A sampler's arm swings on a vertical spindle, and its gripper works up to 203 mm from the axis, where it must meet wells with about half a millimetre to spare. Design the housing for the spindle's two ball bearings, each 17 x 26 x 5 mm, their inner rings kept 10 mm apart by a spacer. It fits from below into a plastic plate 3 mm thick with a 32.2 mm hole, and must not rise above that plate's top; three 3.4 mm holes surround it on a 40 mm circle. Below the plate there is room for 25 mm. The arm weighs about 0.4 kg, with its centre up to 85 mm off the axis. Indoor use, 3,000 a year.

Play in the bearings is magnified at the gripper: with 15 mm between bearing centres, 0.01 mm of tilt there becomes 0.14 mm at 203 mm. Seats moulded into the plastic plate could not hold that, so the bearings get a metal housing of their own, turned from 6061-T6.

Both seats are 25.99 mm, a light press on the outer rings. The shoulder between them is 10 mm long, the same as the spacer, so the spindle's nut can be drawn tight without loading the balls. The arm's weight puts about 0.4 x 9.81 x 85 / 15 = 22 N sideways on each bearing, which is very little.

The body is 32 mm across and 20 mm high. A flange 48 mm across and 5 mm thick bears on the plate's underside, and its three M3 threads take screws from above. The spigot above it centres the housing and ends level with the plate's top.

The part in CadQuery (millimetres):

```python
"""Bearing housing, upright on the spindle's axis. Heights count from the bench: the plastic plate lies from z = 455 to 458."""

import cadquery as cq

TRAY_BASE_Z = (455, 458)
SPINDLE_BEARING = (17, 26, 5)
BEARING_Z = (438, 453)
HOUSING_PCD = 40


def turned(outside, inside):
    """A turned blank from its outside and its bore, both listed from the lowest z up."""
    profile = [(d / 2, z) for d, z in [*outside, *inside[::-1]]]
    return cq.Workplane("XZ").polyline(profile).close().revolve(360, (0, 0), (0, 1))


BEARING_D, BEARING_OD, BEARING_W = SPINDLE_BEARING
BEARING_SEAT = BEARING_OD - 0.01  # 6803, N7
BEARING_HOUSING = ([(31, BEARING_Z[0]), (32, BEARING_Z[0] + 0.5), (32, TRAY_BASE_Z[0] - 5), (48, TRAY_BASE_Z[0] - 5), (48, TRAY_BASE_Z[0]), (32, TRAY_BASE_Z[0]), (32, TRAY_BASE_Z[1] - 0.5), (31, TRAY_BASE_Z[1])],
                   [(BEARING_OD + 0.6, BEARING_Z[0]), (BEARING_SEAT, BEARING_Z[0] + 0.3), (BEARING_SEAT, BEARING_Z[0] + BEARING_W), (24, BEARING_Z[0] + BEARING_W), (24, BEARING_Z[1]), (BEARING_SEAT, BEARING_Z[1]),
                    (BEARING_SEAT, TRAY_BASE_Z[1] - 0.3), (BEARING_OD + 0.6, TRAY_BASE_Z[1])])

housing = (
    turned(*BEARING_HOUSING)
    .copyWorkplane(cq.Workplane("XY", origin=(0, 0, TRAY_BASE_Z[1])))
    .polarArray(HOUSING_PCD / 2, 30, 360, 3)
    .hole(3, 9)
)

result = housing
```
